After winding, each of a motor's twelve slots is still open toward the rotor, and its two coils, of different phases, face each other across a bare gap. One insulating piece a slot should cure both.

Radii are from the motor's axis, along the slot's middle. The gap between the coils is 2 mm wide and runs out to the slot liner at 32.9 mm. At the inner end the liner's two lips, 0.25 mm film, reach over the tooth tips to the edges of the gap. The coils lie 0.25 mm above these lips. The slot's mouth is 2.4 mm wide.

The iron is 85 mm long, and the coil heads stand 6.7 mm past it at each end. The piece goes in endwise, then the whole winding is dipped in varnish. It sees 220 V drive pulses and up to 130 °C. That makes 240,000 a year.

Two jobs in a 2 mm gap call for a folded film: flat where it shuts the slot, upright where it parts the coils. I use polyester film 0.25 mm thick, rated for 130 °C, cut and creased hot, because it is thin enough to slip under the coils and a crease needs no mould.

The section is a hat. Its two feet slide into the 0.25 mm space between lips and coils and lap each lip by about 1.9 mm, so there is no straight way from wire to iron. From the feet an arch 2 mm wide rises to 32.7 mm, just short of the liner at the slot's bottom, with a wall of film against each coil.

The length is 98 mm. That is 6.5 mm past the iron at each end, so the phases stay parted almost to the top of their heads. The varnish fixes it.

The part in CadQuery (millimetres):

```python
"""Slot wedge."""

import math
import cadquery as cq

SLOTS = 12
TOOTH_W = 5.8
SHOE_AT = 23.7
FILM_T, CREASE_R = 0.25, 0.3  # liner and wedge close round each coil side, and lap for a creepage path of 2.5
COIL_GAP = 2  # the lane of the winding needle, which is 1.7 wide; the wedge fills it afterwards
WEDGE_L, WEDGE_TOP = 98, 32.7  # it parts the phases to the top of their heads


def lean(depth, angle):
    return depth * math.tan(math.radians(angle))


def polar(radius, angle):
    return radius * math.cos(math.radians(angle)), radius * math.sin(math.radians(angle))


def turned(points, angle):
    """Points (x, y) or (x, y, corner radius), turned about the origin."""
    c, s = polar(1, angle)
    return [(x * c - y * s, x * s + y * c, *rest) for x, y, *rest in points]


def mirrored(points):
    """Points followed by their mirror image in the x axis, in the opposite order."""
    return [*points, *[(x, -y, *rest) for x, y, *rest in reversed(points) if abs(y) > 1e-6]]


def strip_side(points, offset):
    """One side of a folded strip, that far to the left of its middle, with the radius of each corner."""
    path = [cq.Vector(x, y) for x, y, *_ in points]
    normals = [cq.Vector(a.y - b.y, b.x - a.x).normalized() for a, b in zip(path, path[1:])]
    side = []
    for (x, y, *rest), n, m in zip(points, [normals[0], *normals], [*normals, normals[-1]]):
        shift = (n + m) * (offset / (1 + n.dot(m)))
        turn = math.copysign(1, n.cross(m).z)
        side.append((x + shift.x, y + shift.y, *[r + abs(offset) - turn * offset for r in rest]))
    return side


def folded(points, thickness):
    """The outline of a strip whose middle runs through the corners (x, y, inner radius); its ends are (x, y)."""
    return [*strip_side(points, thickness / 2), *reversed(strip_side(points, -thickness / 2))]


SLOT_PITCH = 360 / SLOTS
COIL_AT, COIL_WINDOW = SHOE_AT + 2 * FILM_T, TOOTH_W + 2 * FILM_T


def lane_edge(at, width):
    """How far a lane of that width down the slot's middle is from the tooth's middle, at that place along the tooth."""
    return lean(at, SLOT_PITCH / 2) - width / 2 / math.cos(math.radians(SLOT_PITCH / 2))


def wedge_points():
    """The middle of the wedge in the slot on the x axis: two feet on the liner's lips, and an arch between the two coils."""
    foot, between = COIL_AT - FILM_T / 2, COIL_GAP - FILM_T
    half = turned([(foot, COIL_WINDOW / 2 + CREASE_R), (foot, lane_edge(foot, between), CREASE_R)], -SLOT_PITCH / 2)
    return mirrored([*half, (WEDGE_TOP - FILM_T / 2, -between / 2, CREASE_R)])


outline = folded(wedge_points(), FILM_T)
wedge = cq.Workplane("XY").polyline([p[:2] for p in outline]).close().extrude(WEDGE_L)
for x, y, *rest in outline:
    for radius in rest:
        wedge = wedge.edges(cq.selectors.NearestToPointSelector((x, y, WEDGE_L / 2))).fillet(radius)

result = wedge
```
